The elbow of a scanning robot swings in the upper arm's fork and carries the forearm's roll drive.

Datum: elbow axis z, mid-width; x toward the forearm, y up, +z the drive side.

- Fork faces at z = ±45; behind the axis, R95 is free.
- Reducer output at z = 31: Ø64, six M4 on Ø52, shaft Ø25 reaching 8 mm further; lip seal 68 × 74, 2 deep.
- Bearing 50 × 65 × 7, flush at z = −44.
- Fork's stop lug, 17 × 7, reaching z = −37, on R39.5 at −55°; travel −150° to +70°, plus 2°; buffers 8 × 3.
- Front plate at x = 76, centred on y = 25: six M3 on R44.5 at ±12°, ±58°, ±119° from the top; 4 mm pins on R39 at ±83°.
- Motor 40 square, from x = 50 back to −43, axis y = −18.
- Motor's plate, x = 56 to 59, put in from the front: lower edge at y = −39.1, lower corners R4 about (y, z) = (−35.1, ±17); it slides 1.25 mm up or down to tension the belt.
- Rear cover at x = −44: M3 at (y, z) = (28, 34), (−25, 33), (2, −37).
- Cable post: M3 at (9.8, 16.9), on the drive side.
- Peak torque 70 N m; ten a year.

Bearing, reducer and front plate must stay true to each other, so one block of 6061 is milled with all their seats. It is 88 mm wide, which leaves 1 mm to each side of the fork.

A 5 mm web stands behind the reducer's output. At peak torque each of its six screws carries 70 / (6 × 0.026) = 449 N. A 27 mm hole in the web clears the shaft.

The motor is longer than the space on either side of the axis, so a room runs right through from front to back. Its floor lies at y = −45, and in front of x = 40 at −42, where it clears the motor by 4 mm. Most of its corners are R10, so a long, stiff cutter can reach in from both ends.

The motor's plate sets the floor in front of x = 40. With a floor at y = −40, the plate's lower corners would clear the R10 corners of the room by only 0.1 mm, and would run 1 mm into them when the plate slides down its full 1.25 mm to tension the belt. The floor at −42 leaves 0.7 mm beside the lowered plate, and about 5 mm of wall below the room at the front.

The stop lug runs in an 8 mm groove, 7.5 mm deep, round the bearing; 3 mm of metal is left between them. Pockets at its ends hold the buffers, with metal below them as the final stop.

The model, in FreeCAD:

```python
"""Elbow housing."""

import math
import FreeCAD as App
import Part
from FreeCAD import Vector


def polar(radius, angle, centre=(0, 0)):
    return (centre[0] + radius * math.cos(math.radians(angle)), centre[1] + radius * math.sin(math.radians(angle)))


def ring(count, circle, start=0, centre=(0, 0)):
    return [polar(circle / 2, start + k * 360 / count, centre) for k in range(count)]


ELBOW_RISE = 25
J3_RANGE = (-70, 150)
OVERRUN = 2  # from the software limit to the metal stop
THREAD_PITCH = {2.5: 0.45, 3: 0.5, 4: 0.7, 5: 0.8, 6: 1, 8: 1.25}
CLEAR = {2.5: 2.9, 3: 3.4, 4: 4.5, 5: 5.5, 6: 6.6, 8: 9}
LEAD_IN = 0.5
PRESS = -0.02
BEARING_FIT = 0.03  # the outer rings are set in retaining compound
DOWEL_D = 4
R17_OUT, R17_REACH, R17_SHAFT = 64, 20, 25
R17_OUT_CIRCLE, R17_OUT_SCREWS, R17_OUT_M = 52, 6, 4
TAIL_GAP = 1
S_J3_OUTSIDE, S_J3_WIDTH, S_J3_STOP_R, S_J3_STOP_AT = 65, 7, 39.5, -55
STOP_LUG, STOP_GROOVE_W, STOP_GROOVE_DEPTH = (10, 7, 8), 8, 7.5  # the lug: between the centres of its ends, wide, high
BUFFER_D, BUFFER_T, BUFFER_PROUD = 8, 3, 0.8
SEAL_W = 3
SEAL_DEPTH = 2
SEAL_LAND = 2
CHEEK_FLOOR = 51
ELBOW_ROWS = [(-75, -50, 50, -62, 74, (2.5, 4), 8), (15, -50, 50, -63, 75, (2.3, 4.5), 16), (46, -49, 49, -61, 75, (2.1, 4), 23),
              (66, -49, 49, -55, 74, (2, 3.3), 25), (88, -49, 49, -36, 74, (2, 2.6), 25)]
ELBOW_DOME = 62
ELBOW_HALF = 44
ELBOW_BACK_X = -44
NOSE_X = 76
WEB_T = 5  # behind a reducer's output
# The floor of these two lets the motor's plate slide down to tension the belt
ELBOW_ROOM = [(-14, -32, 10), (14, -32, 10), (23, -18, 10), (3, 32, 29), (-16, -18, 10)]
ELBOW_FRONT_ROOM, ELBOW_FRONT_ROOM_X = [(-14, -32, 10), (14, -32, 10), (26, -14, 10), (0, 30, 31), (-26, -14, 10)], 42
ELBOW_BACK_ROOM, ELBOW_BACK_ROOM_X = [(-16, -35, 10), (17, -33, 12), (23, -18, 10), (3, 32, 29)], 40
NOSE_SCREWS = [polar(44.5, 90 + side * a, (0, ELBOW_RISE)) for a in (12, 58, 119) for side in (1, -1)]
NOSE_DOWELS = [polar(39, 90 + a, (0, ELBOW_RISE)) for a in (83, -83)]
ELBOW_PILLAR = polar(19.5, 60)
ELBOW_COVER_SCREWS = [(-34, 28), (-33, -25), (37, 2)]
XY = App.Placement()
ALONG_X = App.Placement(Vector(0, 0, 0), App.Rotation(Vector(0, 1, 0), 90))  # looking back along a link


def outline(chain, z=0):
    """The face inside a chain of circles."""
    normals = []
    for (x0, y0, r0), (x1, y1, r1) in zip(chain, chain[1:] + chain[:1]):
        angle = math.atan2(y1 - y0, x1 - x0) - math.acos((r0 - r1) / math.hypot(x1 - x0, y1 - y0))
        normals.append(Vector(math.cos(angle), math.sin(angle), 0))
    arcs = []
    for k, (x, y, r) in enumerate(chain):
        a, b, centre = normals[k - 1], normals[k], Vector(x, y, z)
        middle = a + b
        middle.normalize()
        arcs.append((centre + a * r, centre + middle * r, centre + b * r))
    edges = []
    for arc, following in zip(arcs, arcs[1:] + arcs[:1]):
        edges.append(Part.Arc(*arc).toShape())
        edges.append(Part.LineSegment(arc[2], following[0]).toShape())
    return Part.Face(Part.Wire(edges))


def room(chain, z0, z1, plane=XY):
    """Extrudes a chain between two heights."""
    return [outline(chain, z0).extrude(Vector(0, 0, z1 - z0)).transformed(plane.toMatrix())]


def drill(points, d, z0, z1, plane=XY):
    return [Part.makeCylinder(d / 2, abs(z1 - z0), Vector(x, y, min(z0, z1))).transformed(plane.toMatrix()) for x, y in points]


def tap(points, m, mouth, end, plane=XY):
    """Blind threads; the tap drill goes three pitches further."""
    return (drill(points, m, mouth, end, plane)
            + drill(points, m - THREAD_PITCH[m], end, end + math.copysign(3 * THREAD_PITCH[m], end - mouth), plane))


def ream(points, d, mouth, end, plane=XY):
    """Blind dowel holes; the pilot drill goes further."""
    return (drill(points, d, mouth, end, plane)
            + drill(points, round(d) - 0.2, end, end + math.copysign(1, end - mouth), plane))


def seat(d, mouth, end):
    """A bore with a lead-in at its mouth."""
    lead = math.copysign(LEAD_IN, end - mouth)
    cone = Part.makeCone(d / 2 + LEAD_IN, d / 2, LEAD_IN, Vector(0, 0, mouth), Vector(0, 0, end - mouth))
    return [cone] + drill([(0, 0)], d, mouth + lead, end)


def seal_groove(bore, face, floor):
    outer = drill([(0, 0)], bore + 2 * SEAL_W, face, floor)[0]
    inner = drill([(0, 0)], bore, face, floor)[0]
    return [outer.cut(inner)]


def bent_slot(radius, start, end, width, z):
    def at(r, angle):
        return Vector(*polar(r, angle), z)

    inner, outer, middle = radius - width / 2, radius + width / 2, (start + end) / 2
    more = math.degrees(width / 2 / radius)
    # the tips of the round ends lie on their own circles, square to the radius
    tips = []
    for angle, way in ((start, -1), (end, 1)):
        x, y = polar(width / 2, angle + way * 90, polar(radius, angle))
        tips.append(Vector(x, y, z))
    arcs = [(at(outer, start), at(outer, middle), at(outer, end)),
            (at(outer, end), tips[1], at(inner, end)),
            (at(inner, end), at(inner, middle), at(inner, start)),
            (at(inner, start), tips[0], at(outer, start))]
    return Part.Face(Part.Wire([Part.Arc(*arc).toShape() for arc in arcs]))


def arc_angle(length, radius):
    return math.degrees(length / radius)


def stop_ends(turns):
    """The centres of the groove's ends, between which the fork's lug runs while the link turns between two angles."""
    length, width, _ = STOP_LUG
    more = OVERRUN + arc_angle((length + width - STOP_GROOVE_W) / 2, S_J3_STOP_R)
    return S_J3_STOP_AT - max(turns) - more, S_J3_STOP_AT - min(turns) + more


def stop_buffers(turns):
    start, end = stop_ends(turns)
    more = arc_angle((STOP_GROOVE_W + BUFFER_D) / 2 - BUFFER_PROUD, S_J3_STOP_R)
    return [polar(S_J3_STOP_R, start - more), polar(S_J3_STOP_R, end + more)]


def stop_groove(turns, face, floor):
    groove = bent_slot(S_J3_STOP_R, *stop_ends(turns), STOP_GROOVE_W, face).extrude(Vector(0, 0, floor - face))
    return [groove] + drill(stop_buffers(turns), BUFFER_D + 0.1, face, face + math.copysign(BUFFER_T, floor - face))


def spline(points, start, end):
    """A smooth cubic through points at even parameters, with the given tangents at its ends."""
    last = len(points) - 1
    slopes = [start] + [Vector(0, 0, 0)] * (last - 1) + [end]
    for _ in range(40):
        for k in range(1, last):
            slopes[k] = ((points[k + 1] - points[k - 1]) * 3 - slopes[k - 1] - slopes[k + 1]) * 0.25
    third = 1 / 3
    poles = [points[0], points[0] + start * third]
    for k in range(1, last):
        poles.append((points[k] + slopes[k] * third) * 2 - (points[k + 1] - slopes[k + 1] * third))
    poles += [points[-1] - end * third, points[-1]]
    curve = Part.BSplineCurve()
    curve.buildFromPolesMultsKnots(poles, [4] + [1] * (last - 1) + [4], [float(k) for k in range(last + 1)], False, 3)
    return curve.toShape()


def section(x, y0, y1, z0, z1, n, mid):
    """The outline across X at x: y0 to y1 wide (along -Z) at height mid, z0 to z1 high (along Y); n is 2 for an ellipse and 6 for nearly square."""
    y, half, edges = (y0 + y1) / 2, (y1 - y0) / 2, []
    for high, power in zip((z1 - mid, z0 - mid), n):
        fine = []
        for k in range(401):
            t = k * math.pi / 400
            rise = abs(math.sin(t)) ** (2 / power) if 0 < k < 400 else 0
            across = y + half * math.copysign(abs(math.cos(t)) ** (2 / power), math.cos(t))
            fine.append(Vector(x, mid + high * rise, -across))
        run = [0]
        for a, b in zip(fine, fine[1:]):
            run.append(run[-1] + (b - a).Length)
        points, i = [fine[0]], 0
        for k in range(1, 12):
            s = run[-1] * k / 12
            while run[i + 1] <= s:
                i += 1
            points.append(fine[i] + (fine[i + 1] - fine[i]) * ((s - run[i]) / (run[i + 1] - run[i])))
        points.append(fine[-1])
        way = Vector(0, math.copysign(run[-1] / 12, high), 0)
        edges.append(spline(points, way, way * -1))
    return Part.Wire(edges)


def even(rows):
    """Rows at even steps, on curves that pass through the given ones and never overshoot them."""
    flat = [(*r[:5], *r[5], r[6]) for r in rows]
    steps = [math.hypot(b[0] - a[0], max(abs(v - u) for u, v in zip(a[1:5], b[1:5]))) for a, b in zip(flat, flat[1:])]
    rates = [[(v - u) / h for u, v in zip(a, b)] for a, b, h in zip(flat, flat[1:], steps)]
    slopes = [rates[0], *([2 * p * q / (p + q) if p * q > 0 else 0 for p, q in zip(a, b)] for a, b in zip(rates, rates[1:])), rates[-1]]
    out, count = [], 20
    for i in range(count):
        s, k = i * sum(steps) / (count - 1), 0
        while k < len(steps) - 1 and s > steps[k]:
            s, k = s - steps[k], k + 1
        t, h = s / steps[k], steps[k]
        r = [(1 + 2 * t) * (1 - t) ** 2 * a + t * (1 - t) ** 2 * h * p + t * t * (3 - 2 * t) * b + t * t * (t - 1) * h * q
             for a, b, p, q in zip(flat[k], flat[k + 1], slopes[k], slopes[k + 1])]
        out.append((*r[:5], (r[5], r[6]), r[7]))
    return out


def body(rows, dome):
    """A smooth solid along X through rows; dome closes its first end over that depth."""
    x, y0, y1, z0, z1, n, mid = rows[0]
    domed = [(x + dome * (1 - math.sqrt(1 - f * f)), y0 * f, y1 * f, mid + (z0 - mid) * f, mid + (z1 - mid) * f, n, mid)
             for f in (0.12, 0.2, 0.3, 0.4, 0.5, 0.6, 0.7, 0.8, 0.87, 0.93, 0.97, 0.99, 1)]
    return Part.makeLoft([section(*r) for r in even(domed + rows[1:])], True, False, False, 8)


J3_TURNS = [-a for a in J3_RANGE]


def output_seat(face, floor, web):
    """In a link's drive side: the pilot and screw holes for the reducer's output, and the groove of the face seal."""
    screws = ring(R17_OUT_SCREWS, R17_OUT_CIRCLE, 180 / R17_OUT_SCREWS)
    return (seat(R17_OUT, face, floor)
            + drill(screws, CLEAR[R17_OUT_M], floor, floor - web)
            + drill([(0, 0)], R17_SHAFT + 2 * TAIL_GAP, floor, floor - web)
            + seal_groove(R17_OUT + 2 * SEAL_LAND, face, face - SEAL_DEPTH))


def elbow_slice(x0, x1):
    return body(ELBOW_ROWS, ELBOW_DOME).common(Part.makeBox(x1 - x0, 200, 2 * ELBOW_HALF, Vector(x0, -100, -ELBOW_HALF)))


output = CHEEK_FLOOR - R17_REACH
housing = elbow_slice(ELBOW_BACK_X, NOSE_X)
tools = room(ELBOW_ROOM, ELBOW_BACK_X, NOSE_X, ALONG_X)
tools += room(ELBOW_FRONT_ROOM, ELBOW_FRONT_ROOM_X, NOSE_X, ALONG_X)
tools += room(ELBOW_BACK_ROOM, ELBOW_BACK_X, ELBOW_BACK_ROOM_X, ALONG_X)
tools += output_seat(ELBOW_HALF, output, WEB_T)
tools += drill([ELBOW_PILLAR], 3, output, output - WEB_T)
tools += seat(S_J3_OUTSIDE + BEARING_FIT, -ELBOW_HALF, S_J3_WIDTH - ELBOW_HALF)
tools += drill([(0, 0)], S_J3_OUTSIDE - 4, S_J3_WIDTH - ELBOW_HALF, output - WEB_T)
tools += stop_groove(J3_TURNS, -ELBOW_HALF, STOP_GROOVE_DEPTH - ELBOW_HALF)
tools += tap(NOSE_SCREWS, 3, NOSE_X, NOSE_X - 8, ALONG_X)
tools += ream(NOSE_DOWELS, DOWEL_D + PRESS, NOSE_X, NOSE_X - 6, ALONG_X)
tools += tap(ELBOW_COVER_SCREWS, 3, ELBOW_BACK_X, ELBOW_BACK_X + 6.5, ALONG_X)
for tool in tools:
    housing = housing.cut(tool)

result = housing.removeSplitter()
Part.show(result)
```
